Behind the coin, note and card units of a vending machine lies a column that refilling staff shouldn't get into. This part closes its rear and carries the hinges of the locked cash door at its left side.

Datum: x = 0 at mid-cabinet, y = 0 at the cabinet's front, z from the floor.
- Joins the right side sheet (inner face x 438.8) and the chamber floor (z 533).
- The payment units reach back to y 104; leads need room behind them.
- Cash door: outer face x 262, from y 34 to 143, up to z 1625. Its two hinges have their pins at x 257, y 144, z 720 and 1450. Their fixed leaves are welded on at x 262, over y 149 to 164.
- A shelf's front edge is at y 168.
- An M8 sensor looks rearwards at x 275, z 938.
- A loom enters the column from above at z 1632 and higher.
- 200 a year.

Three sides need closing: the whole rear, a narrow strip beside the cash door, and the top. One sheet with two bends does all three. It is 1.2 mm DC01, laser-cut and folded, then welded to side sheet, floor and front posts.

The rear face is at y 166. That is 2 mm in front of the shelf and leaves about 61 mm behind the payment units for their leads.

The short leg runs forward to y 146, with its outer face at x 262, flush with the cash door. It is only as deep as the fixed hinge leaves need, and the bend beside them stiffens it where the door hangs.

A hole of 8.2 mm takes the M8 sensor, which two nuts clamp.

The cover ends at z 1630, just under the loom. Left open above that height, the column would let a determined hand in: the gap is 68 mm high, up to the roof at z 1698, and the note stacker's top is only 167 mm below it, at z 1463. So the rear sheet has a flap at its top, folded forward at z 1630 as far as y 7, from x 264.4 to 433, with a grommet in a 32 mm hole at x 412, y 70 for the leads that go down. Beside the flap the sheet ends 2.4 mm lower, so that the corner between the two bends is open and both can be folded. The flap's front corners are welded to the cabinet's posts beside them, at x 263.5 and 433.8. Held by its fold alone, it would bend down for good under a hand's 100 N at its front edge: 100 × 159 / (168.6 × 1.2² / 6) = 393 N/mm², and DC01 yields at 280 at most. With the corners welded, each takes 50 N of a push in the middle. This bends the sheet across the corner with 50 / 2 / (1.2² / 6) = 104 N/mm², and even soft DC01 yields only at 140. Under the hand the sheet bends more. A hand 80 mm wide puts 100 × (168.6 − 80 / 2) / 4 = 3215 N mm on the front edge between the corners, and a strip about 0.4 × 168.6 = 67 mm deep carries most of it: 3215 / (67 × 1.2² / 6) = 200 N/mm². So a soft sheet may keep a shallow dent there. It doesn't give way: yielded right through, it still carries 140 × 1.2² / 4 = 50 N mm per mm, and 3215 / 50 = 64 mm of the flap's 159 mm are enough. The flap's bend also gives the loom a round edge to lie on.

The model, in FreeCAD:

```python
"""Payment cover."""

import FreeCAD as App
import Part
from FreeCAD import Vector

HALF = 440
SKIN = 1.2
INSIDE = HALF - SKIN
FLOOR_Z = 533
PAY_COVER, PAY_COVER_TOP = (262, 166), 1630
CASH_HINGE_AT = (PAY_COVER[0] - 5, 144)
CUP_EYE_AT = (275, 938)
FLAP_END, FLAP_LEADS_AT, FLAP_HOLE = (433, 7), (412, 70), 32  # the flap's right and front edges, just clear of the posts; its grommet
RIGHT = Vector(1, 0, 0)
BACK = Vector(0, 1, 0)
UP = Vector(0, 0, 1)


def strip(start, corner, end, t):
    """The section of a sheet with one square bend: the points lie on its outer face; the bend's inside radius is t."""
    a, b = (start - corner).normalize(), (end - corner).normalize()
    centre = corner + (a + b) * (2 * t)
    crown = (a + b).normalize()
    outer = [corner + a * (2 * t), centre - crown * (2 * t), corner + b * (2 * t)]
    inner = [corner + b * (2 * t) + a * t, centre - crown * t, corner + a * (2 * t) + b * t]
    edges = [Part.Arc(*outer).toShape()]
    path = [outer[2], end, end + a * t, inner[0]]
    edges += [Part.makeLine(p, q) for p, q in zip(path, path[1:]) if p.distanceToPoint(q) > 1e-6]
    edges.append(Part.Arc(*inner).toShape())
    path = [inner[2], start + b * t, start, outer[0]]
    edges += [Part.makeLine(p, q) for p, q in zip(path, path[1:]) if p.distanceToPoint(q) > 1e-6]
    return Part.Face(Part.Wire(edges))


def drill(shape, d, at, axis, reach=8):
    """Cuts a hole through all that lies within reach of the point."""
    return shape.cut(Part.makeCylinder(d / 2, 2 * reach, at - axis * reach, axis))


def make_payment_cover():
    (x, y), top, bend = PAY_COVER, PAY_COVER_TOP, 2 * SKIN
    wall = strip(Vector(x, CASH_HINGE_AT[1] + 2, FLOOR_Z), Vector(x, y, FLOOR_Z), Vector(INSIDE, y, FLOOR_Z), SKIN)
    wall = wall.extrude(UP * (top - bend - FLOOR_Z))
    flap = strip(Vector(x + bend, y, top - bend), Vector(x + bend, y, top), Vector(x + bend, FLAP_END[1], top), SKIN)
    flap = flap.extrude(RIGHT * (FLAP_END[0] - x - bend))  # the flap over the column
    cover = wall.fuse(flap).removeSplitter()
    cover = drill(cover, 8.2, Vector(CUP_EYE_AT[0], y, CUP_EYE_AT[1]), BACK)
    cover = drill(cover, FLAP_HOLE, Vector(*FLAP_LEADS_AT, top), UP)
    return cover


result = make_payment_cover()
Part.show(result)
```
